Our eight-channel hand pipette needs a first stop that the thumb can feel, and 3 mm of further travel to blow out the last drop. This part is that stop.

Measure downward from the frame's shoulder, where it rests. The bore above the shoulder is 10.8 mm; the chamber below is 13.0 mm, widening to 13.3.

- The plunger's foot, 9.6 mm across with 0.2 mm chamfers, lands on its top.
- A pushrod with a 6.2 mm head runs through its middle and may arrive off centre.
- A spring, 12.2 mm outside and 10.4 inside, 18.5 long when free, 1.33 N/mm, pushes it up from a seat at 11.0 mm.
- The neck tube's top, a ring from 7.25 to 9.1 mm across at 10.5 mm, ends the travel.

The thumb may press with 100 N. The pipette is autoclaved at 121 °C. We need 10,000 a year.

The part has to hold still under a preloaded spring, then travel 3 mm and carry 100 N into the neck tube. It is a flanged sleeve, moulded in PEI, which stays stiff at 121 °C.

The sleeve is 7.5 mm long: 10.5 mm to the tube less 3 mm of travel. The 12.8 mm flange catches the shoulder by 1 mm all round and slides in the chamber with 0.1 mm a side. At 1.6 mm thick it leaves the spring 9.4 mm, so the preload is 1.33 × (18.5 − 9.4) = 12 N, which is the step the thumb feels.

The sleeve tapers from 9.9 to 9.6 mm for draft and stays inside the spring. The bore is 7.2 mm, and its mouth opens to 8.2 mm so that an off-centre pushrod head finds its way in.

That mouth leaves the foot a ring from 8.2 to 9.2 mm, the most heavily loaded face: 100 N / 13.7 mm² = 7.3 MPa.

The part in CadQuery (millimetres):

```python
"""Lower stop, drawn upside down: z = 0 is the flange's top, at the frame's shoulder, and z runs downward in the pipette."""

import cadquery as cq

STROKE, BLOW_OUT = 8, 3
FOOT_TOP = 83
FOOT_L = 4
STOP_TOP, STOP_D, STOP_FLANGE, GUIDE_D, GUIDE_L = FOOT_TOP + FOOT_L + STROKE, 12.8, 1.6, 9.6, 3
STOP_BORE, STOP_MOUTH = 7.2, 8.2
FRAME_END = 108.5


def spin(outline):
    """Revolves a closed outline of (station, diameter) corners about z."""
    return (
        cq.Workplane("XZ")
        .polyline([(d / 2, s) for s, d in outline])
        .close()
        .revolve(360, (0, 0), (0, 1))
    )


length = FRAME_END - GUIDE_L - BLOW_OUT - STOP_TOP
stop = spin([
    (STOP_FLANGE / 2, STOP_BORE),
    (0, STOP_MOUTH),
    (0, STOP_D),
    (STOP_FLANGE, STOP_D),
    (STOP_FLANGE, GUIDE_D + 0.3),
    (length, GUIDE_D),
    (length, STOP_BORE + 0.15),
])

result = stop
```
